The suction mouth of a robot vacuum hangs in a recess of its underside, follows the floor and rides over 5 mm strips in both directions. Heights are from the floor, distances back from the hinge line.
- Hinge: two 2 mm pins, put in from above, at height 22.7, x ±28.5, over 4.6 x 7.6 openings in the recess's roof. It swings down 8 degrees from its raised place.
- Recess: mouth at 17, roof at 19.4, from 3.5 ahead to 70 behind, up to 120 wide. A caster's wall, radius 21.9, is centred 11.5 ahead.
- Fixed nozzle: oval, 76 x 13.6 at height 16.5, centred at 54. It is 0.1 larger all round at 26.5, and tapers to 55 x 13 at its lower end, height 10. Little air may leak past it at any angle. A groove round it is 2.9 wide and reaches up to 27.1.
- Stop: chassis floor, top at 21.6, with openings 10 wide at x ±28.5 that end at 21.6 back. Room above them to 26.6.
- Carries a soft oval lip, 107.4 x 19.4 outside, from 17 downward.
- 60,000 a year.

Hinge, stop, seal and ramps all fit into one ABS moulding without side cores.

A 2 mm plate lies in the recess. Under it an oval rim slopes at 40 degrees from the upright, so a strip met from either side lifts the mouth. A wedge ahead of the rim makes the forward approach gentler.

A sleeve rises round the nozzle to height 26.5. Its bore clears the nozzle by 0.55 mm at the top and by 1.1 at the bottom, where it is also set back 0.25, so the part can tilt without touching and the leak stays small.

Two hooks end the drop. Their barbs stand at 24.7, about 22 mm behind the hinge, and 22.2 x sin 8 = 3.1 mm brings them onto the stop at 21.6. Windows in the plate under the barbs let the mould form them. The hinge lugs are slit, so each pin snaps in past two lips that also strip from the steel.

The part in FreeCAD (millimetres):

```python
"""Inlet surround. Hangs from two pins in front and floats over the floor; two hooks end its drop. Its sleeve stays within 0.7 of the nozzle all the way, and its sloping rim rides over strips from either side. Here z is the height over the floor, the hinge line lies at y = -70, and +y is back."""

import math
import FreeCAD as App
import Part
from FreeCAD import Vector

WALL = 2.2
DRAFT = 0.7
FLOOR = 17  # underside of the chassis over the ground
PIN_D = 2
CASTER_Y = -81.5
CASTER_WELL_R = 20.5
INLET_Y, INLET_OVAL = -16, (118, 30, 12)  # length, width, end radius
INLET_PLATE = [(34, -72.5), (46, -27)]
INLET_Z = 12
INLET_T = 2
INLET_SLOPE = 40
INLET_BORE = 5
INLET_DROP, SLEEVE_TOP = 8, 26.5
INLET_ROOF = FLOOR + INLET_T + 0.4
WEDGE_FLANK, WEDGE = 48, [(-42, FLOOR), (-38, 14.6), (-27, INLET_Z + 0.3)]
HOOK_X, HOOK_Y = 28.5, -48.6
HINGE_Y = -70
HINGE_Z = INLET_ROOF + WALL + 1.1
NOZZLE = (76, 13.6, 5)
BIN_Z = (INLET_ROOF + WALL, 65.5)


def polar(r, angle, about=(0, 0)):
    return about[0] + r * math.cos(math.radians(angle)), about[1] + r * math.sin(math.radians(angle))


def whole(half):
    """A symmetric outline from the corners of its left half."""
    return [*half, *[(-x, y) for x, y in reversed(half)]]


def polygon(points, z):
    corners = [Vector(x, y, z) for x, y in points]
    return Part.makePolygon(corners + corners[:1])


def centred(width, length, x, y, z):
    return polygon([(x - width / 2, y - length / 2), (x + width / 2, y - length / 2),
                    (x + width / 2, y + length / 2), (x - width / 2, y + length / 2)], z)


def oval(size, grow, z, y=INLET_Y):
    """Four tangent arcs: long, bowed sides and round ends."""
    length, width, r = size[0] + 2 * grow, size[1] + 2 * grow, size[2] + grow
    a = length / 2 - r
    bow = (a * a + width * width / 4 - r * r) / (width - 2 * r)
    tx, ty = polar(r, math.degrees(math.atan2(bow - width / 2, a)), (a, 0))
    edges = []
    for s in (1, -1):
        start, end = Vector(s * tx, y - s * ty, z), Vector(s * tx, y + s * ty, z)
        edges.append(Part.Arc(start, Vector(s * length / 2, y, z), end).toShape())
        edges.append(Part.Arc(end, Vector(0, y + s * width / 2, z), Vector(-s * tx, y + s * ty, z)).toShape())
    return Part.Wire(edges)


def inlet_oval(grow, z):
    return oval(INLET_OVAL, grow, z)


def nozzle_oval(grow, z):
    return oval(NOZZLE, grow, z)


def prism(outline, grow, z0, z1, draft, at=None):
    """The outline drawn from z0 to z1, narrowing that way by the draft; it has its own size at height `at`, or at z0."""
    neutral = z0 if at is None else at
    slope = math.copysign(math.tan(math.radians(draft)), (z1 - z0) * draft)
    return Part.makeLoft([outline(grow - (z - neutral) * slope, z) for z in (z0, z1)], True, True)


def sideways(points, x0, x1):
    """Draws an outline in (y, z) along x."""
    corners = [Vector(x0, y, z) for y, z in points]
    return Part.Face(Part.makePolygon(corners + corners[:1])).extrude(Vector(x1 - x0, 0, 0))


BARB_TIP = HOOK_Y + 0.8
BARB_Z = HINGE_Z + (BIN_Z[0] - HINGE_Z + (BARB_TIP - HINGE_Y) * math.sin(math.radians(INLET_DROP))) / math.cos(math.radians(INLET_DROP))
HOOK_WINDOWS = [Part.makeBox(10, 4.4, INLET_T, Vector(x - 5, HOOK_Y - 0.4, FLOOR)) for x in (HOOK_X, -HOOK_X)]
LUG_HALF = 2

top, ((x0, y0), (x1, y1)) = FLOOR + INLET_T, INLET_PLATE


def flanks(grow, z):
    """The flanks of the plate, drawn on to the back."""
    dx = grow * math.hypot(x1 - x0, y1 - y0) / (y1 - y0)
    return polygon(whole([(x0 + dx, y0), (2 * x1 - x0 + dx, 2 * y1 - y0)]), z)


wedge = sideways([*WEDGE, (-22, WEDGE[-1][1]), (-22, FLOOR + 0.5), (WEDGE[0][0], FLOOR + 0.5)], -50, 50)
wedge = wedge.common(prism(flanks, -0.2, FLOOR, INLET_Z, WEDGE_FLANK))

behind_wedge = sideways([(y + 0.5, z + INLET_T) for y, z in WEDGE] + [(-22, WEDGE[-1][1] + INLET_T), (-22, top + 1), (WEDGE[0][0] + 0.5, top + 1)], -50, 50)
behind_wedge = behind_wedge.common(prism(flanks, -INLET_T - 1, top + 2, INLET_Z, WEDGE_FLANK - 20, at=top))
behind_wedge = behind_wedge.cut(prism(inlet_oval, 2 - INLET_BORE, INLET_Z, top + 2, 2))

sleeve_bore = Part.makeLoft([oval(NOZZLE, 1.1, FLOOR, INLET_Y + 0.25), oval(NOZZLE, 0.65, SLEEVE_TOP)], True, True)

surround = Part.Face(polygon(whole(INLET_PLATE), FLOOR)).extrude(Vector(0, 0, INLET_T))
surround = surround.makeFillet(1.5, [e for e in surround.Edges if e.BoundBox.ZLength > 1])
surround = surround.cut(Part.makeCylinder(CASTER_WELL_R + 2.4, INLET_T, Vector(0, CASTER_Y, FLOOR)))
surround = surround.fuse(Part.Face(inlet_oval(0, FLOOR)).extrude(Vector(0, 0, INLET_T))).removeSplitter()
surround = surround.fuse(prism(inlet_oval, -0.1, FLOOR, INLET_Z, INLET_SLOPE)).removeSplitter()
surround = surround.fuse(wedge).removeSplitter()
surround = surround.cut(behind_wedge)
surround = surround.cut(prism(inlet_oval, -INLET_BORE - 0.2, FLOOR, INLET_Z - 1, -DRAFT))
surround = surround.fuse(prism(nozzle_oval, 2.4, top, SLEEVE_TOP, 4)).removeSplitter()
surround = surround.cut(sleeve_bore)
for window in HOOK_WINDOWS:
    surround = surround.cut(window)

hook = sideways([(HOOK_Y - 1.8, top), (HOOK_Y - 0.4, top), (HOOK_Y - 0.35, BARB_Z), (BARB_TIP, BARB_Z), (BARB_TIP, BARB_Z + 0.6), (HOOK_Y - 0.5, BARB_Z + 1.4), (HOOK_Y - 1.7, BARB_Z + 1.4)], -50, 50)
hooks = [hook.common(prism(lambda grow, z: centred(8 + 2 * grow, 20 + 2 * grow, x, HOOK_Y, z), 0, top, BARB_Z + 2, DRAFT))
         for x in (HOOK_X, -HOOK_X)]


# each pin snaps down into a slit lug, past two lips
def about_pin(half):
    return [(HINGE_Y + y, HINGE_Z + z) for y, z in whole(half)]


lug = sideways(about_pin([(2.3, top - HINGE_Z), (2.1, 1.7)]), -50, 50)
lug = lug.cut(sideways(about_pin([(0.5, top - HINGE_Z), (0.55, 0), (0.8, 0), (0.8, 0.8), (1.2, 1.7)]), -50, 50))
lug = lug.cut(Part.makeCylinder(PIN_D / 2, 100, Vector(-50, HINGE_Y, HINGE_Z), Vector(1, 0, 0)))
lugs = [lug.common(prism(lambda grow, z: centred(2 * LUG_HALF + 2 * grow, 20 + 2 * grow, x, HINGE_Y, z), 0, top, HINGE_Z + 3, DRAFT))
        for x in (HOOK_X, -HOOK_X)]

result = surround.multiFuse(hooks + lugs).removeSplitter()
Part.show(result)
```
